- Fixed toothed track by which a pinion drives a lift carriage up a mast.
- Datum: lower end of the free mast face, which runs up to 1,270 mm.
- Pinion: module 2, 32 teeth, 20° pressure angle, 10 mm wide, axis 40 mm in front of the mast face.
- The mesh travels from 202 to 1,040 mm.
- Force along the mast: 188 N running, 312 N at a start.
- Mast: 20 mm thick aluminium profile with a flat band 13.8 mm wide down its middle, which may be drilled through.
- The carriage passes over the track with a channel 14 mm wide and 10.5 mm deep.
- Dry rooms, light grease.
- 2 a year.

The pinion's axis stands 40 mm off the mast and its pitch radius is 32 mm, so the pitch line lies 8 mm up. One module of tooth above that makes a bar 10 mm high, 0.5 mm under the carriage. At 10 mm wide it matches the pinion and clears the channel by 2 mm a side.

I use C45 square bar, sawn to 1,270 mm, with the teeth cut along it and a phosphate finish. A tooth sees about 312 / (10 x 2 x 0.48) = 33 MPa. The spaces are cut 0.2 mm wider than half a pitch, for backlash.

Only 5.5 mm of steel remains below a tooth space, and the holes for the M3 threads are drilled 6.3 mm deep. The ten threads in the back therefore lie under teeth, 20 pitches or 125.7 mm apart, and take screws from behind the mast.

CAD program (build123d, mm):

```python
"""Rack. Its back lies on z = 0 and its lower end on y = 0, with y up the mast.
MAST_TOP, RAIL_Z, PINION_Z and RACK_SCREWS are heights above the floor, which is 240 below that end."""

import math
from build123d import *

PITCH = {2: 0.4, 2.5: 0.45, 3: 0.5, 4: 0.7, 5: 0.8}
MAST_TOP = 1510
RAIL_Z = 240
MODULE = 2
BACKLASH = 0.2
RACK = 10
PINION_Z = 796
TOOTH_PITCH = math.pi * MODULE
RACK_SCREWS = [PINION_Z + (0.5 + 20 * k) * TOOTH_PITCH for k in range(-4, 6)]
RACK_FIRST = (PINION_Z - RAIL_Z) % TOOTH_PITCH  # the middle of the lowest gap
RACK_GAPS = int((MAST_TOP - RAIL_Z - RACK_FIRST) / TOOTH_PITCH + 0.5)
DOWN = (Align.CENTER, Align.CENTER, Align.MAX)
CUT = Mode.SUBTRACT


def level(z, way=1):
    """The plane at height z, in which x and y stay as they are; holes go in against `way`."""
    return lambda x, y: Plane((x, y, z), x_dir=(1, 0, 0), z_dir=(0, 0, way))


def holes(face, spots, d, depth):
    with Locations(*[face(*spot).location for spot in spots]):
        Cylinder(d / 2, depth, align=DOWN, mode=CUT)


def tapped(face, spots, d, depth, pitches=3):
    """Blind threads, drilled some pitches deeper."""
    holes(face, spots, d, depth)
    holes(face, spots, d - PITCH[d], depth + pitches * PITCH[d])


def polygon(points, radii=0):
    """A polygon whose corners are rounded, all alike or each by its own radius."""
    radii = radii if isinstance(radii, list) else [radii] * len(points)
    face = Face(Wire.make_polygon([(*p, 0) for p in points]))
    face = face if face.normal_at().Z > 0 else -face
    for point, r in zip(points, radii):
        if r:
            face = face.fillet_2d(r, [face.vertices().sort_by_distance((*point, 0))[0]])
    return face


def along_x(section, x0, x1, mode=Mode.ADD):
    extrude(Plane.YZ.offset(x0) * section, amount=x1 - x0, dir=(1, 0, 0), mode=mode)


slope, length, depth = math.tan(math.radians(20)), MAST_TOP - RAIL_Z, 2.25 * MODULE
gap = lambda below: TOOTH_PITCH / 4 + BACKLASH / 2 + (MODULE - below) * slope
space = [(-gap(0), RACK), (-gap(depth), RACK - depth), (gap(depth), RACK - depth), (gap(0), RACK)]
teeth = [(RACK_FIRST + k * TOOTH_PITCH + y, z) for k in range(RACK_GAPS) for y, z in space]
with BuildPart() as rack:
    along_x(polygon([(0, 0), (0, RACK), *teeth, (length, RACK), (length, 0)]), -RACK / 2, RACK / 2)
    tapped(level(0, -1), [(0, z - RAIL_Z) for z in RACK_SCREWS], 3, 5.3, 2)

result = rack.part
```
